Four motor leads, 0.9 across, leave through the side of a motor's rear cap. A tug on them must not reach the solder joints inside. The outlet is split into two pieces that close around the leads; you design the piece, and 2,000 are needed a year.

Dimensions are from the motor's axis. The cap's side face is at 10. Its window is 9.8 wide there and widens inward by 20 degrees on each side; it is 5 deep along the axis for the closed pair, from the cap's open end, which the stator then closes. Just inside, an octagonal rim 17.7 across flats must stay free. The leads cross the side face at -3.75, -0.75, 0.75 and 3.75 from the window's middle. The pair must not slip inward either. Indoor use, on a warm motor.

The leads lie symmetrically, so two identical halves can face each other and one cavity makes both. Each is 2.45 thick, 4.9 for the pair in the 5 mm window.

The inner end is a dovetail, 9.6 wide at the side face and 10.9 at its tips, with 0.1 of play a side. It cannot come out through the 9.8 mouth. But with that play it slides out by 0.1 / tan 20° = 0.27 before its flanks bear, and a taut lead would pull on its solder joint first. Tolerances of the moulding and the window can add 0.05 of play a side, which makes the slide 0.15 / tan 20° = 0.41, and the pair may start 0.05 further in, where its head meets the side face: 0.46 in all. So each lead is pushed in by 0.5 before the halves close on it; this slack inside keeps the tug off the joints. Its middle is cut back to clear the octagonal rim. Outside the cap, a 12 mm wide head stops it from slipping inward and ends 12.5 from the axis.

Four half-round grooves fit the 0.9 leads. At the side face each narrows to 0.7 over a length of 0.8, which pinches the insulation. The two halves are glued together.

PA6 insulates and stands the motor's warmth. The mould parts on the flat back, and the gate sits on a dovetail tip, hidden after assembly.

The part in CadQuery (millimetres):

```python
"""Lead clamp. One half, about the motor's axis; z = 0 is the face that meets the other."""

import math
import cadquery as cq

MOTOR_W = 20
CAVITY_R = 2
POLES = 8
RIM_FLATS = 17.7
CLAMP_W, CLAMP_T, CLAMP_TOP = 12, 2.45, 12.5
LEAD_D, LEAD_XS = 0.9, (3.75, 0.75, -0.75, -3.75)  # A+, B+, A-, B-
WINDOW_W, DOVETAIL, CLAMP_IN, CLAMP_PLAY = 9.8, 20, 8.2, 0.05  # the rear cap's dovetail takes a pull on the leads
PINCH_D = 0.7
PINCH_L = 0.8


def octagon(flats, corner_r):
    radius = flats / 2 / math.cos(math.pi / POLES)
    angles = [(2 * i + 1) * math.pi / POLES for i in range(POLES)]
    return (
        cq.Workplane("XY")
        .polyline([(radius * math.cos(a), radius * math.sin(a)) for a in angles])
        .close()
        .extrude(-CLAMP_T)
        .edges("|Z")
        .fillet(corner_r)
    )


def dovetail(low, play=0):
    """The lead clamp's waist and its window in the rear cap, from the level low to the motor's side."""
    mouth = WINDOW_W / 2 - play
    root = mouth + (MOTOR_W / 2 - low) * math.tan(math.radians(DOVETAIL))
    return (
        cq.Workplane("XY")
        .polyline([(-root, low), (root, low), (mouth, MOTOR_W / 2), (-mouth, MOTOR_W / 2)])
        .close()
        .extrude(-CLAMP_T)
    )


side = MOTOR_W / 2
neck = cq.Workplane("XY", origin=(0, side, -CLAMP_T)).box(
    WINDOW_W - 4 * CLAMP_PLAY, CLAMP_PLAY, CLAMP_T, centered=(True, False, False)
)
head = cq.Workplane("XY", origin=(0, side + CLAMP_PLAY, -CLAMP_T)).box(
    CLAMP_W, CLAMP_TOP - side - CLAMP_PLAY, CLAMP_T, centered=(True, False, False)
)
clamp = (
    dovetail(CLAMP_IN, 2 * CLAMP_PLAY)  # the leads' slack inside covers the slide that this play allows
    .cut(octagon(RIM_FLATS + 2 * CLAMP_PLAY, CAVITY_R))
    .union(neck)
    .union(head)
)

# grooves, each with a rib that pinches its lead
leads = [(x, 0) for x in LEAD_XS]
across = cq.Workplane("XZ", origin=(0, side, 0))
pinches = across.pushPoints(leads).circle(PINCH_D / 2).extrude(CLAMP_TOP, both=True)
inner = (
    across.workplane(offset=PINCH_L / 2)
    .pushPoints(leads)
    .circle(LEAD_D / 2)
    .extrude(CLAMP_TOP - side)
)
outer = (
    across.workplane(offset=-PINCH_L / 2)
    .pushPoints(leads)
    .circle(LEAD_D / 2)
    .extrude(-(CLAMP_TOP - side))
)

result = clamp.cut(pinches).cut(inner).cut(outer)
```
